This part closes the gear end of the pasta machine's hollow roller. It has to run on a fixed steel shaft and pass the gears' torque into the roller.

Distances are outward from the side plate's inner face. The roller's end is at -0.4 mm, with a seat bored 20.5 mm across and 13 mm deep. The shaft is 10.0 mm. The plate is 1.2 mm thick and has an 18.3 mm hole, inside which the roller's axis lies 1.25 mm off centre. Outside the plate two gears fit side by side, 6.8 mm wide together. Their bores are 15.1 mm round and 13.3 mm across two flats. A fixed shim follows at 8.5 mm.

Allow 500 N from the dough plus 107 N from the gear teeth, with 1.25 Nm of torque, at about one turn a second. The roller must not rub on the plate. There is no oiling in service, and food is near. 100,000 a year.

A bearing that is never oiled again and also carries gears suits sintered bronze: lead-free, pressed, sized and soaked in food-grade oil. Pressing asks for a straight outline along the axis, and a stepped plug with one bore gives that.

The body is 20.55 mm across and 12 mm long, so it presses into the seat with 0.05 mm of interference. It stands 0.2 mm proud of the roller's end, and its bronze shoulder, wider than the plate's hole, takes the end thrust.

The neck is 15 mm across with flats at 13.2 mm, which take the gears' torque. It clears the edge of the hole by 0.4 mm at full offset. At 8.5 mm long it ends 0.2 mm short of the shim.

The 10.1 mm bore leaves 1.55 mm of wall under the flats. It runs the full 20.5 mm, so 607 N gives about 3 MPa.

The model, in FreeCAD:

```python
"""Roller hub. The gap roller's right bearing, with a neck that carries the gears outside the plate.

Z = 0 on the shoulder, 0.2 mm inside the plate's inner face. Z runs into the roller, so the neck lies at negative Z.
"""

import FreeCAD as App
import Part
from FreeCAD import Vector

HALF = 75
PLUG_D = 20.5
PLUG_L = 12
BRONZE_TIGHT = 0.05
END_PLAY = 0.2
MAIN_FLANGE_T = 1.5
NECK_D = 15
NECK_FLATS = 13.2
SHAFT_BORE = 10.1
INDEX_X = 85
SHIM_X = INDEX_X - MAIN_FLANGE_T
NECK_END = SHIM_X - END_PLAY
BUSH_X = HALF - END_PLAY
NECK_L = NECK_END - BUSH_X


def flatted(d, flats, length, z):
    blank = Part.makeBox(flats, 2 * d, length, Vector(-flats / 2, -d, z))
    return Part.makeCylinder(d / 2, length, Vector(0, 0, z)).common(blank)


plug = Part.makeCylinder((PLUG_D + BRONZE_TIGHT) / 2, PLUG_L)
neck = flatted(NECK_D, NECK_FLATS, NECK_L, -NECK_L)
bore = Part.makeCylinder(SHAFT_BORE / 2, NECK_L + PLUG_L + 2, Vector(0, 0, -NECK_L - 1))
hub = plug.fuse(neck).cut(bore).removeSplitter()

result = hub
Part.show(result)
```
